Behind the battery of a driverless pallet stacker, a wall closes the bay toward the lifting mast. Sizes in mm: x from the centre line, z from the floor, depth from the wall's front face.
- It stands at z 80, between side plates 788 apart up to z 536, which close evenly to 777 at z 707.
- The mast bends under load and must not touch the wall. Its nearest cross tie starts at depth 10.
- Two mast stays cross the wall at z 710 to 720, from x 294 outward on each side. They must stay free too.
- The battery lid lies on top at z 780, with skirts 736 apart inside and a bend radius of 14.
- Hydraulic fittings, 22 over their corners, pass at x ±358, z 314.
- Four leads, up to 12 thick, pass at x 341 to 363, z 563 to 587.
- 150 a year.

The mast sets the thickness. Its tie starts 10 mm behind the front face, so an 8 mm plate leaves a gap of 2 mm. I take S355, laser-cut, and weld it between the side plates.

The stays may not touch it either. A notch on each side, open outward, gives them 3 mm above, below and at their inner edge. It is 16 mm high and starts at x 291, with 3 mm radii in its corners. Above the notches the plate narrows to 704 mm, and its top corners are rounded to 10 mm, which keeps it inside the lid's skirts and bends.

The hydraulic fittings get 30 mm holes, which leave 4 mm round their corners. For the leads there is one upright slot, 100 x 44 mm, rather than four holes. It has room for an edge lining, and full round ends that do not cut into a cable.

The part in build123d (millimetres):

```python
"""Rear bulkhead."""

import math
from functools import cache
from build123d import *

def cos(degrees):
    return math.cos(math.radians(degrees))


def tan(degrees):
    return math.tan(math.radians(degrees))


Y = Vector(0, 1, 0)
SIDES = (-1, 1)  # left, right
BODY_HALF, SIDE_T, CLEARANCE = 400, 6, 45
INSIDE = BODY_HALF - SIDE_T
KNEE = 345
KNEE_SLANT = 20
SIDE_LEAN = 2
SIDE_OUTLINE = [(30, CLEARANCE), (30, 722), (-465, 832), (-518, 570), (-550, 310), (-550, CLEARANCE)]
FRONT_WALL_Y = -280
FRONT_WALL_T = 10
REAR_WALL_Y, REAR_WALL_T, REAR_WALL_HALF = -25, 8, 352
BAY_Y = FRONT_WALL_Y + FRONT_WALL_T
STAY_Z = 710
STAY_T = 10
STAY_X = 294
STAY_PLAY = 3
GROMMET_HOLE = 30
TRUNK_SLOT_AT, TRUNK_SLOT = (350, 575), (100, 44)
LEG_H = 60
LEG_Z = 20
LEG_TOP = LEG_Z + LEG_H
RAM_X = 358
LUG_Z = 260
LUG_T = 20
PORT_H = 34
RAM_FOOT = LUG_Z + LUG_T
LID_T = 2
LID_SLOPE = 11
LID_Y = -291
LID_Z = 835
FRONT_WALL_TOP, REAR_WALL_TOP = (LID_Z - LID_T / cos(LID_SLOPE) - (y - LID_Y) * tan(LID_SLOPE) for y in (BAY_Y, REAR_WALL_Y + REAR_WALL_T))  # the lid lies on both


def outline(corners, plane=Plane.XY):
    """A polygon; a third figure rounds that corner."""
    with BuildSketch(plane) as sketch:
        Polygon(*[c[:2] for c in corners], align=None)
        for u, v, r in (c for c in corners if len(c) > 2):
            fillet(sketch.vertices().sort_by_distance((u, v, 0))[0], r)
    return sketch.sketch


def both_halves(corners):
    """The right half of an outline, and its mirror image."""
    return [*corners, *((-c[0], *c[1:]) for c in reversed(corners))]


def knee_at(y):
    """The height of the side plates' knee."""
    return KNEE + (y - SIDE_OUTLINE[-1][0]) * tan(KNEE_SLANT)


def inside_at(y, z):
    """Half the width between the side plates."""
    return INSIDE - max(z - knee_at(y), 0) * cos(KNEE_SLANT) * tan(SIDE_LEAN)


@cache
def make_rear_bulkhead():
    low, high = STAY_Z - STAY_PLAY, STAY_Z + STAY_T + STAY_PLAY
    notch = [(inside_at(REAR_WALL_Y, low), low), (STAY_X - STAY_PLAY, low, STAY_PLAY), (STAY_X - STAY_PLAY, high, STAY_PLAY), (REAR_WALL_HALF, high)]
    with BuildPart() as wall:
        extrude(outline(both_halves([(INSIDE, LEG_TOP), (INSIDE, knee_at(REAR_WALL_Y)), *notch, (REAR_WALL_HALF, REAR_WALL_TOP, 10)]), Plane.XZ), amount=REAR_WALL_T, dir=Y)
        with BuildSketch(Plane.XZ):
            with Locations(*[(side * RAM_X, RAM_FOOT + PORT_H) for side in SIDES]):
                Circle(GROMMET_HOLE / 2)
            with Locations(TRUNK_SLOT_AT):
                SlotOverall(*TRUNK_SLOT, rotation=90)
        extrude(amount=-REAR_WALL_T, mode=Mode.SUBTRACT)
    return wall.part


result = make_rear_bulkhead()
```
